- Stands on a servo motor's frame, lifts the power socket and gives its four 2 mm leads room to coil when the socket is screwed down.
- Below: a flat seat 45 square, with M3 threads on a 34 square. Two open fin grooves cross it lengthwise, their inner edges 20.1 from the middle; the seal has to lie inside them.
- On the seat, to be covered: a rubber grommet 22 x 7.4, centred 14 behind the middle, and an earth lug 8 across, 11 to the side and 3 behind.
- Above: socket flange 41 square, 3.4 holes on a 34 square, round tail 25.4 across.
- Height available: 38.
- Hosed down; the inside must stay dry.
- 10,000 a year.

Seat and socket share the same 34 mm screw square, so one set of long M3 screws can pass through socket and box into the frame. That decides the shape: a hollow block with a post in each corner round a 3.4 hole.

It is 44 square and 26.5 high between its gaskets, which leaves 23.5 mm inside for the leads to coil. I die-cast it in A380: a small closed shape with draft needs only the four holes drilled.

The walls are 4 mm thick at the foot. Their inner faces lie 18 from the middle, which leaves 2.1 mm of gasket inside the fin grooves. That is narrow. Thicker side walls would widen it, at the cost of room for the coiled leads; at the back the grommet, whose edge is at 17.7, sets the limit.

The lid is 3 mm with a 26 mm hole for the socket's tail. The top edge is rounded by only 0.9, so a flat of about 41.3 remains under the 41 mm flange.

The box needs an earth contact of its own. It lies between two rubber gaskets, and the screws pass through it with play and bear on the socket's flange, so without one a chafed 380 V lead could make the box live. The front post on the earth lug's side is therefore 4 mm longer along the front wall, over the full height inside; its rounded edge leaves the leads a space 33 across to coil in. Under it a round foot, 3.2 across, stands 0.8 lower than the rest, which is the thickness of the squeezed gasket, and rests unpainted on bare metal of the seat. The gasket below keeps its four equal corners, and the foot stands 0.7 clear of it; a foot 4 square would fill the corner and trap rubber under itself. Rubber sets with time and must not be what presses an earth contact together. So right above the foot a pad of the same size stands 0.8 above the lid, in a window in the socket's gasket; the screws press flange, box and seat together with no rubber between.

Foot and pad are masked when the box is painted. Two things are asked of the neighbours, both centred 11.5 to the side and 15.6 in front of the middle: a round window 4.8 across from the designer of the socket's gasket, and a spot 5 across free of paint from the frame's designer. The earth test of each motor has to include the box.

The part in FreeCAD (millimetres):

```python
"""Terminal box."""

from math import cos, radians, sin, tan
import FreeCAD as App
import Part
from FreeCAD import Vector

BOX_W = 44
BOX_H = 26.5
BOX_WALL = 4  # leaves a sealing land of 2 inside the deep fin grooves
BOX_LID = 3
GASKET_T = 0.8  # squeezed
EARTH_POST = 4  # by which one front post is longer
EARTH_FOOT = (11.5, 15.6)  # clear of the gasket's rounded corner
EARTH_FOOT_D = 3.2
SOCKET_HOLES = 34
SOCKET_BORE = 26
CLEAR = {3: 3.4, 4: 4.5, 5: 5.5}


def polar(radius, angle):
    return radius * cos(radians(angle)), radius * sin(radians(angle))


def turned(point, angle):
    x, y, *rest = point
    c, s = polar(1, angle)
    return (c * x - s * y, s * x + c * y, *rest)


def fourfold(*points):
    return [turned(p, 90 * k) for k in range(4) for p in points]


def outline(corners, z=0):
    """A closed wire at height z through corners (u, v, fillet radius)."""
    points, turns, edges = [Vector(u, v, z) for u, v, r in corners], [], []
    for k, (point, corner) in enumerate(zip(points, corners)):
        back, on = ((p - point).normalize() for p in (points[k - 1], points[(k + 1) % len(points)]))
        half = back.getAngle(on) / 2
        leg, rise = corner[2] / tan(half), corner[2] / sin(half) - corner[2]
        turns.append([point + back * leg, point + (back + on).normalize() * rise, point + on * leg])
    for turn, following in zip(turns, turns[1:] + turns[:1]):
        edges.append(Part.Arc(*turn).toShape())
        edges.append(Part.LineSegment(turn[-1], following[0]).toShape())
    return Part.Wire(edges)


def drafted(section, height, taper):
    """A solid from z = 0 up, its section drawn in by the taper."""
    inset = height * tan(radians(taper))
    return Part.makeLoft([outline(section(0)), outline(section(inset), height)], True, True)


def edges_at(shape, z):
    return [e for e in shape.Edges if all(abs(v.Z - z) < 1e-4 for v in e.Vertexes)
            and abs(e.CenterOfMass.z - z) < 1e-4]


SOCKET_BOLTS = fourfold((SOCKET_HOLES / 2, SOCKET_HOLES / 2))


def box_body(inset):
    half = BOX_W / 2 - inset
    return fourfold((half, half, 1.8 - inset))


def box_room(inset):
    inner, post = BOX_W / 2 - BOX_WALL - inset, SOCKET_HOLES / 2 - 3.2 - inset
    room = fourfold((inner, post, 2.2 - inset), (post, post, 1.2 + inset), (post, inner, 2.2 - inset))
    room[1:3] = [(x - EARTH_POST, y, r) for x, y, r in room[1:3]]  # the longer post carries the earth foot
    return room


def terminal_box_casting():
    casting = drafted(box_body, BOX_H, 1)
    casting = casting.makeFillet(0.9, edges_at(casting, BOX_H))
    casting = casting.cut(drafted(box_room, BOX_H - BOX_LID, 2))
    casting = casting.makeFillet(0.8, edges_at(casting, BOX_H - BOX_LID))
    casting = casting.cut(Part.makeCone(SOCKET_BORE / 2 + 0.4, SOCKET_BORE / 2, 4, Vector(0, 0, BOX_H - 4)))
    # foot below and pad above, both free of paint
    foot = Part.makeCylinder(EARTH_FOOT_D / 2, BOX_H + 2 * GASKET_T, Vector(*EARTH_FOOT, -GASKET_T))
    return casting.fuse(foot).removeSplitter()


casting = terminal_box_casting()
holes = [Part.makeCylinder(CLEAR[3] / 2, BOX_H + 2, Vector(x, y, -1)) for x, y in SOCKET_BOLTS]
box = casting.cut(holes)

result = box
Part.show(result)
```
